One central pushrod must move all twelve pistons of a pipette together, 18 mm down and back, and this part joins them. From the plane where the piston heads bear, the rod's knurled end, 4.1 mm in diameter, reaches from 1.2 to 8 mm up, and the neck that guides the rod begins at 8.5 mm; below the plane, at 9 mm pitch, hang heads 6.8 mm across and 1.3 mm thick, each on a rubber ring squeezed to 0.8 mm, and a 0.8 mm steel plate with six 1.7 x 6 mm tapping screws closes the underside, with a 5.4 mm hole round each 5.05 mm piston. The pistons need sideways float to centre in their seals, and the outer ones, 49.5 mm from the rod, must keep level well within 0.037 mm, the error allowed on the shortest stroke, against a seal drag of about 0.2 N each. Room is 108 x 11.6 mm across, steam reaches 121 °C, and 4,000 are made a year.

What matters here is that the ends do not lag behind the middle. The bar is a trough 107 mm long, 11 mm wide and 9.1 mm deep, with a 1.8 mm floor and side walls of about 1.4 mm: deep for stiffness, thin for even moulding. With the drag of six pistons, 1.2 N, all placed at the end, it bends 1.2 x 49.5³ / (3 x 14,000 x 210) = 0.017 mm, under half the allowance.

PPS with 40% glass gives that modulus of about 14,000 MPa and bears the steam. The bar is injection moulded directly over the rod's knurl, in a 9 mm boss, so the mould itself holds the rod square to the pockets.

The pockets are 7.4 mm wide, which leaves 0.3 mm all round each head, and 2.1 mm deep for head and ring. The plate's holes stop the pistons sooner, so their float is at most 0.175 mm all round. The end pockets would leave a wall of only 0.3 mm, so they run out through the ends.

The screw holes sit between pockets but 3.5 mm off the row, on alternate sides. On the row itself only 0.12 mm would remain beside each hole.

The part in FreeCAD (millimetres):

```python
"""Piston bar. X points up the rod, from 0 where the piston heads bear; Y runs along their row."""

import math

import FreeCAD as App
import Part
from FreeCAD import Vector

DRAFT = 0.6
CHANNELS, PITCH = 12, 9  # one row of an SBS 96-well plate
PISTON_HEAD_D = 6.8
PISTON_HEAD_T = 1.3
SHORT_SCREW_L = 6
PILOT_D = 1.36
BAR_W = 107
BAR_T = 11
BAR_FLOOR = 1.8
BAR_BOSS = 8
CUSHION_T = 0.8
KEEPER_T = 0.8
POCKET_L = PISTON_HEAD_T + CUSHION_T
KEEPER_SCREWS = [(PITCH * (2 * k - 5), 3.5 * (-1) ** k) for k in range(6)]
KNURL_D = 4.1
KNURL_L = 6.8
X_DIR = Vector(1, 0, 0)


def across(x, width, height):
    """A centred rectangle square to the pipette's axis at x."""
    y, z = width / 2, height / 2
    return Part.makePolygon([
        Vector(x, -y, -z), Vector(x, y, -z), Vector(x, y, z), Vector(x, -y, z), Vector(x, -y, -z),
    ])


def drafted(x, end, width, height):
    """A block from x to end, narrowing by the draft on every side."""
    inset = 2 * abs(end - x) * math.tan(math.radians(DRAFT))
    return Part.makeLoft(
        [across(x, width, height), across(end, width - inset, height - inset)], True, True
    )


def plain_hole(x, depth, y, z, d=PILOT_D):
    """A plain hole along X."""
    return Part.makeCylinder(d / 2, depth, Vector(x, y, z), X_DIR)


def end_pocket(side):
    """The outermost pocket, open to the end of the bar."""
    r = pocket / 2
    y = side * (CHANNELS - 1) * PITCH / 2
    outer = y + side * PITCH
    a, b = Vector(-POCKET_L, y, r), Vector(-POCKET_L, y, -r)
    c, d = Vector(-POCKET_L, outer, -r), Vector(-POCKET_L, outer, r)
    outline = Part.Wire([
        Part.Arc(a, Vector(-POCKET_L, y - side * r, 0), b).toShape(),
        Part.LineSegment(b, c).toShape(),
        Part.LineSegment(c, d).toShape(),
        Part.LineSegment(d, a).toShape(),
    ])
    return Part.Face(outline).extrude(Vector(POCKET_L, 0, 0))


pocket, top = PISTON_HEAD_D + 0.6, BAR_BOSS - 1

# moulded over the pushrod's knurl
bar = drafted(-POCKET_L, top, BAR_W, BAR_T)
bar = bar.cut(drafted(top, BAR_FLOOR, BAR_W + 2, BAR_T - 2.8))

pockets = [
    plain_hole(-POCKET_L, POCKET_L, PITCH * (k - (CHANNELS - 1) / 2), 0, pocket)
    for k in range(1, CHANNELS - 1)
]
pockets += [end_pocket(-1), end_pocket(1)]
bar = bar.cut(pockets)

bosses = [Part.makeCone(4.6, 4.5, BAR_BOSS - 1, Vector(1, 0, 0), X_DIR)]
holes = [plain_hole(BAR_BOSS - KNURL_L, KNURL_L, 0, 0, KNURL_D)]
for y, z in KEEPER_SCREWS:
    bosses.append(Part.makeCone(1.85, 1.8, 3.6, Vector(1, y, z), X_DIR))
    holes.append(plain_hole(-POCKET_L, SHORT_SCREW_L - KEEPER_T + 0.5, y, z))
bar = bar.multiFuse(bosses).removeSplitter()
bar = bar.cut(holes)

result = bar
Part.show(result)
```
